This part joins an in-pipe robot's waist to three arms and a cage. From its waist-side face, 16 mm from the waist's centre, it carries 6 mm arm pins, tangential, 35 mm out and 14 mm up at 0, 120 and 240 degrees, between arm plates 38 mm apart; 6 mm guide rods on a 58 mm circle at 60, 180 and 300 degrees; at 22 mm up a drive housing on three M4 screws and two 3 mm dowels, its 22 mm encoder hanging 10.5 mm lower and its shaft's end 13.5 mm; a fork with a 15 mm square tenon and M5 screw; 12 mm springs 18 mm out, in line with the arms; a 4 mm probe and a junction board. Each arm pin carries 600 N, a twin part must let the waist bend 33 degrees each way, plugged sensor leads must get out sideways in damp air, and six are needed yearly.

Everything in the half is located from this piece, so I mill it in one from 22 mm of 6061, from both sides, and anodise it against the damp.

The outline is a blunt triangle with three lugs, 37 mm wide to fit between the arm plates. They reach 50 mm out, so two plates meet at 2 × atan(16 / 50) = 35 degrees on a lug, and at 34 degrees sideways. A window in each lug leaves two 7 mm ears for the arm pin; 600 N presses on them with 300 / (6 × 7) = 7 MPa.

A 34 mm well makes room for the encoder and leaves a 7 mm floor, 1.5 mm under the shaft's end. The fork's square recess takes 3 mm of that, so 4 mm is left for the countersunk screw's head to sit in. Slots 8 mm wide run from the well into the windows. They are open at the top, so leads are laid in with their plugs on. The rods stand in sockets 10 mm deep.

The part in FreeCAD (millimetres):

```python
"""Root plate."""

import math
import FreeCAD as App
import Part
from FreeCAD import Vector

LEAD_IN = 0.4  # chamfer of bores, spigots and shaft ends
PITCH = {3: 0.5, 4: 0.7, 5: 0.8}  # ISO coarse threads
CLEAR = {3: 3.4, 4: 4.5, 5: 5.5}  # ISO 273 medium
SINK = {3: (6, 3.2), 4: (7.5, 4.2)}  # counterbore for ISO 4762: diameter, depth
EASE = 0.3  # chamfer of small bores and journals
BOARD_THREAD = 7
SUNK_HEAD = 11.2  # ISO 10642 M5
ARM_WAYS = (0, 120, 240)
ROD_WAYS = (60, 180, 300)
REAR_WAYS = ARM_WAYS[1:]  # the rear arm of the left half, and of the right
SIDE_R, CORNER_R = 23, 37  # the blunt triangle: from the centre to its sides, and to its cut corners
INSIDE_R = 3.5  # milled inside corners
ROD_D, ROD_R = 6, 29
ROD_SOCKET = 10
ROOT_Z, ROOT_T = 16, 22
LUG_R, LUG_W, LUG_EDGE = 50, 37, 1
LUG_WINDOW = (25.5, 46.5, 23)  # from, to, width
EAR_Y = 15  # middle of a lug's ear
HINGE_Z, HINGE_R, PIN_D = 30, 35, 6
WELL_D, WELL_FLOOR = 34, 7  # room for the spreading drive's encoder and the waist sensor's lead
WIRE_SLOT, SLOT_FLOOR = 8, 12  # open way from the well to each lug's window, in which those leads are laid with their plugs on
HOUSING_Z = ROOT_Z + ROOT_T
SPREAD_WAY = ARM_WAYS[2]
HOUSING_SCREWS, HOUSING_DOWELS, DOWEL = [(0, 23), (-20.5, 0), (0, -23)], [(-20, 11.5), (-20, -11.5)], (3, 8)
YOKE_SQUARE, YOKE_SQUARE_R, YOKE_SPIGOT = 15, 2.5, 3
COIL_R = 18
COIL_D = 12
COIL_SEAT = 3
COIL_POCKET = COIL_D + 0.5
PROBE_D = 4
PROBE_AT = (1.5, 12.5)
PROBE_HOLE, YOKE_WAYS = PROBE_D + 0.1, (0, 90)
BOARD_Z = 34
BOARD_SCREW_X = 14.2
UP, DOWN = Vector(0, 0, 1), Vector(0, 0, -1)


def sin(degrees):
    return math.sin(math.radians(degrees))


def cos(degrees):
    return math.cos(math.radians(degrees))


def ring_of(radius, ways):
    return [(radius * cos(a), radius * sin(a)) for a in ways]


def turned(x, y, degrees):
    return (x * cos(degrees) - y * sin(degrees), x * sin(degrees) + y * cos(degrees))


def on_top(points, z):
    """Places to drill down from: point and drilling direction."""
    return [(Vector(x, y, z), DOWN) for x, y in points]


def below(points, z):
    """Places to drill up from: point and drilling direction."""
    return [(Vector(x, y, z), UP) for x, y in points]


def bore(solid, places, d, depth, lead=LEAD_IN):
    """Flat-bottomed bores with a lead-in."""
    for point, way in places:
        solid = solid.cut(Part.makeCylinder(d / 2, depth, point, way))
        if lead:
            solid = solid.cut(Part.makeCone(d / 2 + lead, d / 2, lead, point, way))
    return solid


def drilled_depth(d, depth):
    """A blind thread's hole goes three pitches deeper."""
    return depth + 3 * PITCH[d]


def tapped(solid, places, d, depth, through=False):
    solid = bore(solid, places, d, depth, 0)
    if not through:
        solid = bore(solid, places, d - PITCH[d], drilled_depth(d, depth), 0)
    return solid


def upright_edges(solid):
    return [e for e in solid.Edges if e.BoundBox.ZLength > 1]


def edges_at(solid, radius):
    """Upright edges at a distance from the centre."""
    return [e for e in upright_edges(solid) if abs(math.hypot(e.CenterOfMass.x, e.CenterOfMass.y) - radius) < 0.01]


def root_block():
    """The blunt triangle, with a lug toward each arm."""
    corner_y = (CORNER_R - SIDE_R * cos(60)) / sin(60)
    side = [
        (SIDE_R, -corner_y),
        (SIDE_R, -LUG_W / 2),
        (LUG_R, -LUG_W / 2),
        (LUG_R, LUG_W / 2),
        (SIDE_R, LUG_W / 2),
        (SIDE_R, corner_y),
    ]
    points = [Vector(*turned(x, y, a), 0) for a in ARM_WAYS for x, y in side]
    block = Part.Face(Part.makePolygon(points + points[:1])).extrude(Vector(0, 0, ROOT_T))
    block = block.makeFillet(INSIDE_R, edges_at(block, math.hypot(SIDE_R, LUG_W / 2)))
    return block.makeFillet(LUG_EDGE, edges_at(block, math.hypot(LUG_R, LUG_W / 2)))


def rounded_box(length, width, height, radius, corner):
    box = Part.makeBox(length, width, height, corner)
    return box.makeFillet(radius, upright_edges(box))


HINGE_MOUTHS = [
    (Vector(*turned(HINGE_R, s * LUG_W / 2, a), HINGE_Z - ROOT_Z), Vector(*turned(0, -s, a), 0))
    for a in ARM_WAYS
    for s in (1, -1)
]
HINGE_GRUBS = [turned(HINGE_R, EAR_Y, a) for a in ARM_WAYS]
BOARD_POSTS = [
    (Vector(*turned(LUG_R, s * BOARD_SCREW_X, REAR_WAYS[0]), BOARD_Z - ROOT_Z), Vector(*turned(-1, 0, REAR_WAYS[0]), 0))
    for s in (1, -1)
]
ROOT_SCREWS = [turned(x, y, SPREAD_WAY) for x, y in HOUSING_SCREWS]
ROOT_DOWELS = [turned(x, y, SPREAD_WAY) for x, y in HOUSING_DOWELS]
PROBE_HOLES = [turned(*PROBE_AT, a) for a in YOKE_WAYS]  # one serves the left half, one the right

part = root_block()

window = rounded_box(
    LUG_WINDOW[1] - LUG_WINDOW[0], LUG_WINDOW[2], ROOT_T, INSIDE_R, Vector(LUG_WINDOW[0], -LUG_WINDOW[2] / 2, 0)
)
for a in ARM_WAYS:
    part = part.cut(window.rotated(Vector(0, 0, 0), UP, a))

part = part.cut(
    rounded_box(YOKE_SQUARE, YOKE_SQUARE, YOKE_SPIGOT, YOKE_SQUARE_R, Vector(-YOKE_SQUARE / 2, -YOKE_SQUARE / 2, 0))
)
part = bore(part, on_top([(0, 0)], ROOT_T), WELL_D, ROOT_T - WELL_FLOOR)

slot = Part.makeBox(HINGE_R, WIRE_SLOT, ROOT_T, Vector(0, -WIRE_SLOT / 2, SLOT_FLOOR))
for a in ARM_WAYS:
    part = part.cut(slot.rotated(Vector(0, 0, 0), UP, a))

part = bore(part, on_top([(0, 0)], WELL_FLOOR), CLEAR[5], WELL_FLOOR, (SUNK_HEAD - CLEAR[5]) / 2)
part = bore(part, on_top(ring_of(ROD_R, ROD_WAYS), ROOT_T), ROD_D, ROD_SOCKET)
part = bore(part, below(ring_of(ROD_R, ROD_WAYS), 0), CLEAR[3], ROOT_T, 0)
part = bore(part, below(ring_of(ROD_R, ROD_WAYS), 0), *SINK[3], 0)
part = bore(part, below(ROOT_SCREWS, 0), CLEAR[4], ROOT_T, 0)
part = bore(part, below(ROOT_SCREWS, 0), *SINK[4], 0)
part = bore(part, on_top(ROOT_DOWELS, ROOT_T), DOWEL[0], DOWEL[1] / 2)
part = bore(part, on_top(PROBE_HOLES, WELL_FLOOR), PROBE_HOLE, WELL_FLOOR, EASE)
part = bore(part, below(ring_of(COIL_R, ARM_WAYS), 0), COIL_POCKET, COIL_SEAT)
part = bore(part, HINGE_MOUTHS, PIN_D, LUG_W / 2)
part = tapped(part, on_top(HINGE_GRUBS, ROOT_T), 3, HOUSING_Z - HINGE_Z, through=True)
part = tapped(part, BOARD_POSTS, 3, BOARD_THREAD)

result = part.removeSplitter()
Part.show(result)
```
